Suited crew step into the rover through an open side and bring dust and stones in on their boots. Each footwell needs a floor that carries them and lets the dirt fall out.

Datum is the centre of the opening in the 3 mm floor sheet, at its top face. The opening is 578 mm along the vehicle and 588 mm across. Four 6.6 mm holes lie 301 mm fore and aft of the centre and 250 mm to either side, and can be reached from below.

Walls and tubes leave 314 mm forward, 315 mm aft and 321 mm inboard. Outboard, the part may end flush with the floor's edge at 317 mm.

A suited person weighs 295 N here; count double for a jump. Boots are at least 110 mm wide. We build four of these a year, and they should come out for cleaning.

I mill it in one piece from 25 mm 6061 plate, so there are no welds for dirt and boots to work on.

It measures 624 x 634 mm and rests on the floor sheet with 23 mm on every side. Thirty-five openings of 102 x 69 mm let stones through, but not a 110 mm boot. Their corners have 12 mm radii, which suits a stout cutter.

The ribs are 16 mm wide. Underneath they are cut back by 10 mm, so they are 15 mm high while the border keeps its full 25 mm. This recess reaches 1 mm past the outer openings on every side, which leaves room to chamfer them all the way round from below. If one rib took a jump alone, 590 N in the middle of 576 mm would stress it to 142 MPa, about half of yield.

Four M6 threads in the border, 17 mm deep, take screws from below, so the tread face has no screw heads.

Left sharp from the cutter, the rim and all thirty-five openings could cut a suit's boot or glove. So every edge has a 0.3 mm chamfer, on both faces, since gloves also hold it for cleaning.

CAD program (CadQuery, mm):

```python
"""Step grating."""

import cadquery as cq

GRATING, GRATING_CELLS, GRATING_PITCH, GRATING_RIB = (624, 634, 25), (5, 7), (118, 85), 16
GRATING_SCREWS = [(x, y) for x in (-301, 301) for y in (-250, 250)]
EDGE_BREAK, GRATING_LEDGE = 0.3, 1  # chamfer where a suit's glove or boot meets an edge; room for it round the outer openings, underneath


def block(w, h, height, r):
    """An upright block on the ground plane, its corners rounded."""
    return cq.Workplane("XY").rect(w, h).extrude(height).edges("|Z").fillet(r)


opening = block(GRATING_PITCH[0] - GRATING_RIB, GRATING_PITCH[1] - GRATING_RIB, GRATING[2], 12).val()
openings = cq.Workplane("XY").rarray(*GRATING_PITCH, *GRATING_CELLS).eachpoint(lambda loc: opening.moved(loc))
field_x, field_y = (n * pitch - GRATING_RIB for n, pitch in zip(GRATING_CELLS, GRATING_PITCH))

grating = (
    block(*GRATING, 4)
    .cut(openings)
    .cut(block(field_x + 2 * GRATING_LEDGE, field_y + 2 * GRATING_LEDGE, 10, 12 + GRATING_LEDGE))
    .cut(cq.Workplane("XY").pushPoints(GRATING_SCREWS).circle(3).extrude(17))
)

# the border's and the ribs' undersides, and the top
reach_x, reach_y = (field_x + GRATING_LEDGE) / 2, (field_y + GRATING_LEDGE) / 2
rib_edges = grating.edges(
    cq.selectors.BoxSelector((-reach_x, -reach_y, 9), (reach_x, reach_y, 11), boundingbox=True)
)
result = grating.faces("<Z or >Z").edges().add(rib_edges).chamfer(EDGE_BREAK)
```
